When a robot joint loses power, a pin rises and has to catch the spinning motor shaft by this part. It sits loosely round a Ø28 shaft seat, clamped between two bronze washers of Ø36 under 295 N, and slips between them at about 1.6 N m so that the gear survives.

The pin stands parallel to the shaft, 46 mm from its axis. Its round head is Ø14 and 1.8 mm thick, and rises 2.5 mm into this part's plane. A wall limits the room to radius 44. The pin needs wide gaps to rise into, and the shaft may turn no more than a third of a turn before it is caught.

The worst case is a catch at 3,030 rpm, when the part is stopped dead from its own speed and the washers slip. Quantity: 9,000 a year.

A third of a turn asks for at least three arms, and three leave the widest gaps for the 14 mm head. They reach radius 43.3, so the head, whose near side is at radius 39, overlaps them by 4.3 mm.

The blow sets the shape. At full speed the star itself holds 0.39 J. Stiff arms would take that over a very short travel, so each arm tapers from 8.2 to 3 mm and springs along its whole length. The roots have 10 mm radii. I estimate 1.15 kN at the tip and 1,220 MPa in the arm, still to be tested. That calls for hardened 42CrMo4, with a yield of 1,450 MPa. Flat facets at the tip meet the round head, because a sharp corner would be crushed.

The star is blanked from 2 mm strip, its edge is milled clean so that no crack starts there, and it is hardened. Its Ø38 hub is wider than the washers, so their whole face rubs.

The model, in build123d:

```python
"""Large brake star."""

from math import radians, sin, tan
from build123d import *

PLATE_T = 2  # bearing plate
WAVE_H = 1.5  # room of the wave washer under the front bearing
WASHER_T = 1.5
STAR_T = 2
STAR_NOSE = 0.8
PIN_L = 12
PIN_STROKE = 2.5
SPRING_L = 5
SOLENOID_OUT = 0.5
BOARD_T = 1.6
READER_T = 1
READER_GAP = 0.5
RING_T = 2
RING_ROOM = 0.4
MOTOR_HUB_H = 3.4
SET_M = 2
TUBE_BEARING_W = 4
CUP_GAP = 0.6
CUP_WALL = 1.2
SINK_T = 3
PAD_ROOM = 1.6
POST_L = 20
SPACER_L = 5
BOND = 0.05  # room for the adhesive in a bonded seat


class Joint:
    """The sizes of one size of joint module, and the heights that follow from them."""

    def __init__(self, **sizes):
        vars(self).update(sizes)
        self.seat = self.gear_face + self.gear_l
        self.stack_z = self.seat + PLATE_T + 1.5 + self.winding
        self.stack_top = self.stack_z + self.stack
        self.web_z = self.stack_top + self.winding + self.winding_gap
        self.lead_z = self.stack_top + self.winding - 1.5
        self.front_bearing = self.seat + PLATE_T - self.bearing_w
        self.hub_z = self.web_z - self.hub_drop
        self.rear_bearing = self.hub_z - 1
        self.preload_z = self.front_bearing - WAVE_H
        self.seal_z = self.preload_z - self.seal_w - 0.5
        self.nose_z = self.gear_face + self.hub_l - self.seal_w
        self.cam_top = self.gear_face + self.spline_w + 3
        self.star_z = self.brake_z + WASHER_T
        self.shim_z = self.star_z + STAR_T + WASHER_T
        self.clip_z = self.shim_z + self.shim + self.wave_h
        self.pin_z = self.star_z - PIN_STROKE
        self.spring_z = self.pin_z - PIN_L - SPRING_L
        self.post_z = self.board_z - POST_L
        self.ring_top = self.board_z - READER_T - READER_GAP
        self.ring_z = self.ring_top - RING_T
        self.shaft_top = self.ring_z - 0.7
        self.motor_set_z = self.ring_z - RING_ROOM - MOTOR_HUB_H / 2
        self.output_set_z = self.ring_top + SET_M / 2 + 0.2
        self.tube_bearing = self.board_z + BOARD_T + CUP_GAP
        self.tube_top = self.tube_bearing + TUBE_BEARING_W - 0.4
        self.cup_r = self.tube_bearing_r + CUP_WALL
        self.cover_hole = self.cup_r + BOND
        self.sink_z = self.board_z - PAD_ROOM - SINK_T
        self.cam_r = self.nose_r + 0.25
        self.solenoid_r = self.pin_r + SOLENOID_OUT
        self.cover_z = self.board_z + BOARD_T + SPACER_L
        self.barrel_r = self.stator_r + 3.5
        self.plate_r = self.stator_r + 2.5
        self.wire_x = self.barrel_r + self.wire_out
        self.post_angles = tuple(self.lid_posts)


LARGE = Joint(
    name="Large", r=57.5, mouth=-61.6, rim=37, top=66, top_slope=6, lid_taper=2, lid_edge=12, blend=(5, 15),
    post_r=50, lid_posts={45: 15, 135: 8, 225: 8, 315: 15}, lid_boss=5.5, lid_screw=12,
    gear=25, gear_face=-60.5, gear_l=34, gear_r=55, race_r=43, spline_r=42.5, spline_w=10, pitch_r=31.75, brim=3, ring_w=19,
    m=4, screws=12, first_screw=15, fix_r=51, fix_l=30, out_r=35.5, out_l=20, out_grip=4, pilot_r=32.5, hub_l=4, flange_z=-68.6,
    stator_r=42.5, gap_r=31.5, stack=23, winding=5.5, winding_gap=1.5, hub_drop=1.5, stack_rim=2.2, rotor_r=25.5, lead_hole=14, lead_angle=-27,
    journal_r=15, bearing_r=21, bearing_w=7, track_r=14, nose_r=12.5, shaft_bore=11, seal_t=3.5, seal_w=4,
    tube_r=10, tube_bore=8.5, tube_bearing_r=13.5, output_code=("iC-MU200", 32), motor_code=("iC-MU150", 64),  # reader and pole pairs
    brake_z=18, brake_r=14, washer_r=18, clip_t=1.5, clip_r=13.3, shim=0.5, waves=3, wave_turns=4, wave_strip=0.4, wave_free=4.2, wave_h=2.2,
    star_r=43.3, star_hub=19, star_arms=3, star_arm=(8.2, 3), star_root=10, star_point=25, pin_r=46, pin_angle=105, pin_head=(14, 1.8), pin_spot=15,
    board_z=35, board_r=53.9, board_hole=12.6, sink_ribs=(255, 285), window_r=11, window_top=36, wire_out=3.5, bundle=5, tab_arm=8,
)


def star_outline(j):
    """The arms taper, so that their whole length springs when the pin stops the star from full speed, and a flat facet of the point meets the pin's head.
    The large star has 0.39 J: 1.15 kN, at most 1220 MPa against a yield of 1450, and 2.0 GPa on the facet."""
    root, tip = (width / 2 for width in j.star_arm)
    apex = j.star_r + STAR_NOSE * (1 / sin(radians(j.star_point)) - 1)
    neck = apex - tip / tan(radians(j.star_point))
    with BuildSketch() as star:
        Circle(j.star_hub)
        with PolarLocations(0, j.star_arms):
            Polygon((j.star_hub - 1, -root), (neck, -tip), (apex, 0), (neck, tip), (j.star_hub - 1, root), align=None)
        for corners, radius in ((0, j.star_root), (-1, STAR_NOSE)):
            fillet(star.vertices().group_by(lambda v: round(Vector(v).length, 1))[corners], radius)
        Circle(j.brake_r + 0.1, mode=Mode.SUBTRACT)
    return star.sketch


j = LARGE

with BuildPart() as star:
    extrude(star_outline(j), STAR_T)

result = star.part
```
